Two of these links, side by side, form the upper half of a parallelogram boom on a desktop wooden arm. Each turns on 4 mm shafts at tower and wrist, 227 mm apart. From the tower shaft, two 3 mm cross braces sit 3 mm deep in its upper edge: one 23 mm out and 33 mm above the shaft line, the other 212 mm out and 19 mm above, pointing 65° and 125° up from the tower-ward direction. In the same plane, on shafts 27 mm lower, runs a lower link with eyes of 9.5 mm radius and a crest 52 mm above its own shaft line. The boom swings from 26° below level to 42° above. Each link pulls with about 3 N. Yearly need is 40,000, for indoor use.

Clearance shapes this link, not strength. When the boom is up, the two shaft lines close to 27 x cos 42° = 20 mm. A straight link would then cut through the lower link's 52 mm crest, so this one arches too: at its crest the wood lies from 39 to 57 mm above the shaft line.

The eyes have a 9 mm radius. On shafts 27 mm apart, that leaves 8.5 mm to the neighbour's 9.5 mm eyes.

The arch puts the pull off-centre, but 3 N x 48 mm on a section 18 mm deep and 3 mm thick is under 1 MPa. Routed 3 mm plywood is ample, and its crossed plies resist splitting where the curve runs across the grain.

Both holes are 4.3 mm, to turn freely on the shafts. The brace notches are 3.1 mm wide and 3 mm deep, cut at the braces' own angles, with relieved corners so that each brace seats fully.

CAD program (CadQuery, mm):

```python
"""Upper link."""

import math
import cadquery as cq

PLY = 3
SLOT = 3.1  # glued slot for one ply; the cutter's offset is set to each batch of sheet
RELIEF = 0.8
LEAD = 0.3  # lead-in on dowels and at the mouths of their holes
HALVING = 3  # depth of the notches where a brace crosses a plate
DOWEL = 4
RUNNING = 0.3
EYE = "eye"  # marks a row of an outline that runs round a pin
LINK_L = 227
UPPER_EDGE = [(0, 0, 9, EYE), (-59, 68, 120), (-161, 46, 290), (-213, 19, 40), (-LINK_L, 0, 9, EYE), (-187, 17, 75), (-135, 37, 150), (-50, 43, 110)]
UPPER_BRACES = [(-23, 33, 65), (-212, 19, 125)]  # place on the link's edge, and the way the brace points


def outline(rows):
    """A closed wire from rows taken anticlockwise: (x, y, r) a rounded corner, (x, y, r, EYE) a round end about that point."""
    spots = [complex(*row[:2]) for row in rows]
    eyes = [row[2] if EYE in row else 0 for row in rows]
    sides = []
    for a, ra, b, rb in zip(spots, eyes, spots[1:] + spots[:1], eyes[1:] + eyes[:1]):
        lean = (rb - ra) / abs(b - a)
        way = (b - a) / abs(b - a) * complex(math.sqrt(1 - lean**2), -lean)
        sides.append((a - 1j * way * ra, b - 1j * way * rb, way))
    bends = []
    for row, spot, eye, (_, come, way_in), (go, _, way_out) in zip(rows, spots, eyes, sides[-1:] + sides[:-1], sides):
        ratio = way_out / way_in
        turn = math.atan2(ratio.imag, ratio.real)
        if eye:
            half = turn % math.tau / 2
            bend = [come, spot + (come - spot) * complex(math.cos(half), math.sin(half)), go]
        else:
            run = row[2] * math.tan(abs(turn) / 2)
            centre = spot - way_in * run + 1j * way_in * math.copysign(row[2], turn)
            middle = centre + row[2] * (spot - centre) / abs(spot - centre)
            bend = [spot - way_in * run, middle, spot + way_out * run]
        bends.append([(p.real, p.imag) for p in bend])
    start, middle, end = bends[0]
    wire = cq.Workplane("XY").moveTo(*start).threePointArc(middle, end)
    for start, middle, end in bends[1:]:
        wire = wire.lineTo(*start).threePointArc(middle, end)
    return wire.close()


def notch(x, y, angle):
    """Cutter for a halving notch at that place on an edge, for a brace that points that way, with its inside corners relieved."""
    inset = 0.95 * RELIEF / math.sqrt(2)
    return (
        cq.Workplane("XY")
        .rect(2 * HALVING, SLOT)
        .extrude(PLY)
        .pushPoints([(inset - HALVING, side * (SLOT / 2 - inset)) for side in (-1, 1)])
        .circle(RELIEF)
        .extrude(PLY)
        .rotate((0, 0, 0), (0, 0, 1), angle)
        .translate((x, y, 0))
    )


link = outline(UPPER_EDGE).extrude(PLY)
for brace in UPPER_BRACES:
    link = link.cut(notch(*brace))

result = (
    link.faces(">Z")
    .workplane(origin=(0, 0, 0))
    .pushPoints([(0, 0), (-LINK_L, 0)])
    .cskHole(DOWEL + RUNNING, DOWEL + RUNNING + 2 * LEAD, 90)
)
```
